- A small stop inside a sheet steel case, on which a hinged panel comes to rest when shut.
- It sits on the inside of the case sheet, at the edge of an opening, and reaches into the opening. The panel's edge lies 1 mm inside that of the opening.
- Used twice: under a lid as thick as the case sheet (1.52 mm), and behind a door 0.76 mm thicker, where a packing makes up the difference.
- Room: at the lid, the rim of a hopper stands 2.5 mm below the case sheet's inner face, close to the opening.
- Load: a hand pushes the shut panel with 50 N.
- Both panels must shut flush with the case.
- 240 a year, two per machine.

Only 2.5 mm is free above the hopper's rim, so a folded bracket won't fit. A flat tab of 1.52 mm sheet leaves 1 mm.

It is 40 mm wide and 19 mm long. Of that length, 12 mm lies against the case sheet, enough for spot welds, and 7 mm reaches into the opening. After the 1 mm seam the panel rests on 6 mm. As the tab lies directly under the case sheet, a lid of equal thickness ends flush without adjustment.

A push on the panel pulls the tab away from the case sheet, so it bends at its welds. With these midway along the 12 mm and all 50 N at the tip, the lever is 6 + 7 = 13 mm: 50 x 13 = 650 N mm on a section of 40 x 1.52 mm, or 42 MPa. DC01 takes that easily and welds well to the steel case.

It is laser cut and needs no bend. Its corners are rounded to 2 mm, for hands that reach through the opening. It is powder coated after welding, together with the case.

CAD program (build123d, mm):

```python
"""Ledge. Spot welded behind the case sheet for the lid and the door to shut on"""

from build123d import *

X, Y, Z = Vector(1, 0, 0), Vector(0, 1, 0), Vector(0, 0, 1)
SHEET = 1.52


def outline(plane, corners):
    """A sketch through corners (a, b), or (a, b, radius) where they are rounded."""
    with BuildSketch(plane) as shape:
        Polygon(*[c[:2] for c in corners], align=None)
        for c in corners:
            if len(c) > 2:
                fillet(shape.vertices().sort_by_distance((c[0], c[1], 0))[0], c[2])
    return shape.sketch


def pad(axis, corners, start, end, mode=Mode.ADD):
    """An outline extruded along "x" (corners in y, z), "y" (x, z), "z" (x, y) or a plane's normal."""
    plane, way = {"x": (Plane.YZ, X), "y": (Plane.XZ, Y), "z": (Plane.XY, Z)}[axis] if isinstance(axis, str) else (axis, axis.z_dir)
    face = outline(Plane(plane.origin + way * start, plane.x_dir, plane.z_dir), corners)
    extrude(face, end - start, dir=way, mode=mode)


def rect(a0, a1, b0, b1, r=0):
    return [(a, b, r) if r else (a, b) for a, b in ((a0, b0), (a1, b0), (a1, b1), (a0, b1))]


with BuildPart() as ledge:
    pad("z", rect(-20, 20, -12, 7, 2), -SHEET, 0)

result = ledge.part
```
